Design the right wall of a laser cutter's upper housing; y runs from the front, z from the ground, x inward from its outer face. It closes a hood whose outline runs from z 1055 at the rear (y 685) to y 170, then down to z 1010 at the front. It stands on a deck at z 780, with M5 screws at x 15, y 50/240/430 and a 5 mm pin at x 15, y 335; another pin on the left wall fixes the housing sideways. A hatch fills y 95–400, z 808–1021, its upper front corner cut from y 95, z 996 to y 191, z 1021; it turns on M4 pivot screws at x 10, y 388, its latch at y 241, z 984 catches behind a keeper, 80 x 20 x 3 mm, that is welded to the wall above it, and an 8 mm switch sits in the opening's front edge at x 11.5, z 965. A 3.5 kg box, 282 mm long, hangs outside on M4 screws at y 472/668, z 824/1028; a 50 mm laser tube with hose stubs slides through at y 570, z 945, and beside it run a 9 mm water hose at y 625, z 920 and, near y 500, the tube's high-voltage lead and the box's earth lead; a rubber guard lines the edge. Someone may lean on the box with 200 N; 300 a year.

A large opening in thin sheet goes slack unless its edges are folded, and here the folds also do work. I use 1.5 mm DC01, laser cut and bent.

- **Hatch opening:** the front edge, most of the top edge and the rear 40 mm of the bottom edge turn inward 18.5 mm. They carry the pivots, the switch and, at the top, the latch's keeper.
- **Foot:** a 25 mm flange turns inward for the M5 screws. The pin gets a slot, 9 x 5.3 mm, that fixes the wall front to back and takes up errors in the housing's width.
- **Tube opening:** 170 x 110 mm with rounded corners lets tube and stubs slide out, and leaves room beside them for the hose and the leads.
- **Box screws:** four 5.4 mm holes take M4 clinch nuts. Leaning with 200 N on the box's end gives 200 x 282 / 204 = 276 N at the upper screws, and the box's own 34 N, halfway out, adds 34 x 141 / 204 = 24 N: 150 N for each of the two.

The model, in CadQuery:

```python
"""Right side.

Here x runs to the right from the middle of the cabinet: the wall's outer face is x = 460, and inward is -x.
"""

import cadquery as cq

SHEET = 1.5
CLEAR = {3: 3.4, 4: 4.5, 5: 5.5, 8: 9}  # ISO 273 medium
CLINCH_HOLE = {3: 4.2, 4: 5.4, 5: 6.4}
HALF_W = 460
DEPTH = 685
WAIST_Z = 780
BROW_Z = 1010
TOP_Z = 1055
SLOPE_Y = 170  # where the slope meets the top
WAIST_FLANGE = 25
WAIST_SCREWS = [(445, y) for y in (50, 240, 430)]
PILOT_X = 445
PILOT_Y = 335
PILOT_D = 5
PILOT_PLAY = 0.3
PILOT_SLOT = 9
PORT_R = 8
DOOR_DEEP = 18.5
PIVOT_IN, PIVOT_DEEP = 12, 10  # from the opening's edge and from the skin
HATCH_Y0, HATCH_Y1, HATCH_Z0, HATCH_Z1, HATCH_BROW, HATCH_KNEE = 95, 400, 808, 1021, 996, 191
HATCH_LATCH = (241, 984)
PIVOT_SILL = 40  # a hatch swings on upright pivots at its rear edge
REED_D = 8
REED_DEEP = 11.5
HATCH_SWITCH_Z = 965
BOX_Y = 570
BOX_Z = 926
BOX_HOLES, BOX_PORT = (196, 204), (170, 110)
BEAM_Z = 945
TUBE_Y = BOX_Y
HOOD_HALF = HALF_W - SHEET


def along(a, b):
    """A workplane across the skin's edge a to b, with x into the sheet and y inward, and the edge's length."""
    start = cq.Vector(HALF_W, *a)
    edge = cq.Vector(HALF_W, *b) - start
    plane = cq.Plane(origin=start, xDir=cq.Vector(-1, 0, 0).cross(edge), normal=edge)
    return cq.Workplane(plane), edge.Length


def flange(a, b, depth, gap=0, t=SHEET, root=5):
    """A flange that turns inward from the edge a to b of the skin, short of each end by the gap."""
    plane, length = along(a, b)
    return (
        plane.workplane(offset=gap)
        .moveTo(0, depth)
        .lineTo(0, 2 * t)
        .tangentArcPoint((2 * t, 0), relative=False)
        .lineTo(root, 0)
        .lineTo(root, t)
        .lineTo(2 * t, t)
        .tangentArcPoint((t, 2 * t), relative=False)
        .lineTo(t, depth)
        .close()
        .extrude(length - 2 * gap)
    )


def sill(panel, a, b, depth=DOOR_DEEP):
    """Turns the edge a to b of an opening inward, with a relief at each end."""
    plane, length = along(a, b)
    relief = plane.rect(3 * SHEET, SHEET, centered=False).extrude(length)
    return panel.cut(relief).union(flange(a, b, depth, gap=SHEET))


low = WAIST_Z + 3 * SHEET
panel = (
    cq.Workplane("YZ", origin=(HOOD_HALF, 0, 0))
    .polyline([(DEPTH, low), (DEPTH, TOP_Z), (SLOPE_Y, TOP_Z), (0, BROW_Z), (0, low)])
    .close()
    .extrude(SHEET)
    .edges("|X")
    .edges("not <Z")
    .fillet(2 * SHEET)
)
panel = panel.union(flange((DEPTH, WAIST_Z), (0, WAIST_Z), WAIST_FLANGE))

hatch = (
    cq.Workplane("YZ", origin=(HOOD_HALF, 0, 0))
    .polyline([(HATCH_Y0, HATCH_Z0), (HATCH_Y1, HATCH_Z0), (HATCH_Y1, HATCH_Z1), (HATCH_KNEE, HATCH_Z1), (HATCH_Y0, HATCH_BROW)])
    .close()
    .extrude(SHEET)
)
panel = panel.cut(hatch)

sills = [((HATCH_Y0, HATCH_BROW - 10), (HATCH_Y0, HATCH_Z0)), ((HATCH_Y1 - PIVOT_SILL, HATCH_Z0), (HATCH_Y1, HATCH_Z0)),
         ((HATCH_Y1, HATCH_Z1), (HATCH_LATCH[0] - 42, HATCH_Z1))]
for a, b in sills:
    panel = sill(panel, a, b)

# A hatch's two pivots on the sills
for z, depth in ((HATCH_Z0, -SHEET), (HATCH_Z1, SHEET)):
    pivot = (
        cq.Workplane("XY", origin=(HALF_W - PIVOT_DEEP, HATCH_Y1 - PIVOT_IN, z))
        .circle(CLINCH_HOLE[4] / 2)
        .extrude(depth)
    )
    panel = panel.cut(pivot)

reed = cq.Workplane("XZ", origin=(HALF_W - REED_DEEP, HATCH_Y0, HATCH_SWITCH_Z)).circle(REED_D / 2).extrude(5)
waist = cq.Workplane("XY", origin=(0, 0, WAIST_Z))
screws = waist.pushPoints(WAIST_SCREWS).circle(CLEAR[5] / 2).extrude(SHEET)
# a slot on the right that takes up the cabinet's width
pilot = (
    cq.Workplane("XY", origin=(PILOT_X, PILOT_Y, WAIST_Z))
    .slot2D(PILOT_SLOT, PILOT_D + PILOT_PLAY)
    .extrude(SHEET)
)
panel = panel.cut(reed).cut(screws).cut(pilot)

port = (
    cq.Workplane("YZ", origin=(HOOD_HALF, TUBE_Y, BEAM_Z + 5))
    .rect(*BOX_PORT)
    .extrude(SHEET)
    .edges("|X")
    .fillet(PORT_R)
)
box_holes = (
    cq.Workplane("YZ", origin=(HOOD_HALF, BOX_Y, BOX_Z))
    .rarray(*BOX_HOLES, 2, 2)
    .circle(CLINCH_HOLE[4] / 2)
    .extrude(SHEET)
)

result = panel.cut(port).cut(box_holes)
```
